- Top of a satellite's electronics or battery box, which is two stacked frames of 360 by 260 by 50 mm.
- Must shield with at least 2 g/cm².
- Positions from the centre, in mm. Six M5 screws go through the whole stack into the wall behind it, at (±169, ±119) and (0, ±119); their heads rest on the lid.
- Four M4 screws come up through the frames at (±155, ±123.5) and stand 8 mm past the upper one. They close the box before it is mounted.
- Two 4 mm dowels stand 6 mm out of the frame, at (-173.5, -105) and (173.5, 105).
- The heaviest box is about 20 kg and sees 6 g.
- 20 a year.

Shielding sets the thickness: 9 mm of aluminium is 2.4 g/cm². At 2.3 kg a lid that is heavy, but nothing thinner is needed anywhere, so it stays a flat plate with no pockets.

The same 9 mm gives the M4 screws something to bite. They reach 8 mm in, two diameters, so the lid itself is the nut and the box can be shut and tested on the bench with nothing loose on top. The six M5 holes are plain 5.5 mm clearance. Together those screws carry 20 kg at 6 g, about 200 N each.

The dowel holes are 4.1 mm and go right through, so the lid drops on easily and can be pushed off again. The corners have an 11 mm radius, centred on the corner screws.

It is milled from 6061 plate, and the M4 threads are tapped in a jig so that they meet screws 100 mm long.

The model, in CadQuery:

```python
"""Box lid."""

import cadquery as cq

CLEAR = {3: 3.4, 4: 4.5, 5: 5.5, 6: 6.6, 8: 9}  # ISO 273 clearance holes
SHIELD = 9
FRAME = (360, 260, 50, 30)
BOX_INSET = 11
CLOSURE_INSET = (25, 6.5)
BOX_DOWEL = 4


def corners(x, y):
    return [(i * x, j * y) for i in (-1, 1) for j in (-1, 1)]


def box_feet(size):
    """A screw in each corner; the frames have two more in their long walls."""
    return corners(size[0] / 2 - BOX_INSET, size[1] / 2 - BOX_INSET) + [(0, s * (size[1] / 2 - BOX_INSET)) for s in (-1, 1) if size == FRAME]


def closure_screws(size):
    return corners(size[0] / 2 - CLOSURE_INSET[0], size[1] / 2 - CLOSURE_INSET[1])


def box_dowels(size):
    return corners(size[0] / 2 - CLOSURE_INSET[1], size[1] / 2 - CLOSURE_INSET[0])[::3]


size = FRAME

result = (
    cq.Workplane("XY")
    .box(size[0], size[1], SHIELD, centered=(True, True, False))
    .edges("|Z")
    .fillet(BOX_INSET)
    .faces(">Z")
    .workplane(origin=(0, 0, SHIELD))
    .pushPoints(box_feet(size))
    .hole(CLEAR[5])
    .pushPoints(closure_screws(size))
    .hole(4 if size == FRAME else CLEAR[4])
    .pushPoints(box_dowels(size))
    .hole(BOX_DOWEL + 0.1)
)
```
